- Job: close the front of a one-unit rack drawer and hold six LC duplex adapters. The drawer is pulled by them, with up to 40 N.
- Datum: centre x = 0, rack front y = 0, underside z = 0. Height limit 44.4.
- Adapters: body 9.3 x 12.8, rear flange 9.3 x 22, pilot holes 18 apart for 2.2 mm screws. Leave 40 mm beside each for fingers.
- Drawer: front face y = 2.2, up to z = 9; at x = 172 to 210.5 it rises to z = 15, with M3 threads at x = ±206.5, z = 10. Floor underside z = 1.7.
- Housing: ears at x = ±217; lips outside x = ±202 below the floor; 7 mm fastener holes at x = ±206.5, z = 23.5. The roof's edge slopes from z = 39.5 at y = 7.3 up to 43.6 at y = 15, and dust must be kept out there.
- Surfaces are coated 70 µm thick.
- Quantity: 4,000 a year.

The screw heads must lie flush and not touch the drawer behind. M3 undercut countersunk heads are 1.1 high, so the panel is 1.2 mm DC01 steel. It is turret-punched, countersunk, folded and powder coated.

The adapters stand upright at 66 mm pitch, which leaves over 55 mm for fingers. The outer flanges end at x = 169.7, just inside the drawer's raised lugs. Centred on z = 21, the flanges end at z = 10, 1 mm above the drawer's front edge. Cut-outs are 9.6 x 13.1.

A pull on the adapters acts above the two M3 screws and tilts the panel forward. Its foot bears on the drawer's front edge and resists this; if it tilts further, the lower flange comes up against the drawer's floor. It is 396 wide, to pass between the lips, and lies 0.2 under the floor; two coats take 0.14 of that. Reliefs beside it free the bend.

The top flange reaches back to y = 11, over the sloping roof edge, and sheds dust.

CAD program (FreeCAD, mm):

```python
"""Front panel."""

import FreeCAD as App
import Part
from FreeCAD import Vector

HEIGHT = 43.6
PANEL_T, PANEL_W, PANEL_Y, PANEL_FLANGE = 1.2, 430, 1, 10
PANEL_BACK = PANEL_Y + PANEL_T
SILL_W, SILL_Z = 396, 0.3  # the lower flange lies under the drawer's floor, with room for the powder
RELIEF_W, RELIEF_H = 1.5, 3.5  # bend reliefs beside the lower flange
FIX_X, FIX_Z = 206.5, 10
LATCH_Z, LATCH_D = 23.5, 7  # open holes, for push fasteners that the installer may fit
SINK_D, SINK_HOLE = 6, 4.3
PORTS, PORT_PITCH, PORT_Z = 6, 66, 21
PORT_X = [(i - (PORTS - 1) / 2) * PORT_PITCH for i in range(PORTS)]
CUTOUT, MOUNT_PITCH, MOUNT_D = (9.6, 13.1), 18, 2.4  # SC simplex footprint

edge = PANEL_Y + PANEL_FLANGE


def fillet_nearest(shape, point, radius):
    """Round the edge whose middle is nearest to point."""
    nearest = min(shape.Edges, key=lambda e: e.CenterOfMass.distanceToPoint(point))
    return shape.makeFillet(radius, [nearest])


def folded_sheet(width, end_z, outer_z, inner_z):
    """Upright sheet from end_z, folded back into a flange between outer_z and inner_z."""
    profile = [
        (PANEL_Y, end_z),
        (PANEL_Y, outer_z),
        (edge, outer_z),
        (edge, inner_z),
        (PANEL_BACK, inner_z),
        (PANEL_BACK, end_z),
    ]
    points = [Vector(-width / 2, y, z) for y, z in profile]
    sheet = Part.Face(Part.makePolygon(points + points[:1])).extrude(Vector(width, 0, 0))
    sheet = fillet_nearest(sheet, Vector(0, PANEL_Y, outer_z), 2 * PANEL_T)
    return fillet_nearest(sheet, Vector(0, PANEL_BACK, inner_z), PANEL_T)


def drill(x, z, diameter):
    """Cutter for a round hole through the upright sheet."""
    return Part.makeCylinder(diameter / 2, PANEL_T, Vector(x, PANEL_Y, z), Vector(0, 1, 0))


relief_w = SILL_W + 2 * RELIEF_W
relief = Part.makeBox(relief_w, 2 * edge, RELIEF_H, Vector(-relief_w / 2, -edge, 0))
panel = (
    folded_sheet(PANEL_W, 0, HEIGHT, HEIGHT - PANEL_T)
    .cut(relief)
    .fuse(folded_sheet(SILL_W, RELIEF_H, SILL_Z, SILL_Z + PANEL_T))
    .removeSplitter()
)

cutters = []
for x in PORT_X:
    corner = Vector(x - CUTOUT[0] / 2, PANEL_Y, PORT_Z - CUTOUT[1] / 2)
    cutters.append(Part.makeBox(CUTOUT[0], PANEL_T, CUTOUT[1], corner))
    for s in (-1, 1):
        cutters.append(drill(x, PORT_Z + s * MOUNT_PITCH / 2, MOUNT_D))

sink_depth = (SINK_D - SINK_HOLE) / 2  # 90 degree countersink
for x in (-FIX_X, FIX_X):
    cutters.append(drill(x, LATCH_Z, LATCH_D))
    sink = Part.makeCone(
        SINK_D / 2, SINK_HOLE / 2, sink_depth, Vector(x, PANEL_Y, FIX_Z), Vector(0, 1, 0)
    )
    cutters.append(drill(x, FIX_Z, SINK_HOLE).fuse(sink))

panel = panel.cut(Part.makeCompound(cutters))

result = panel
Part.show(result)
```
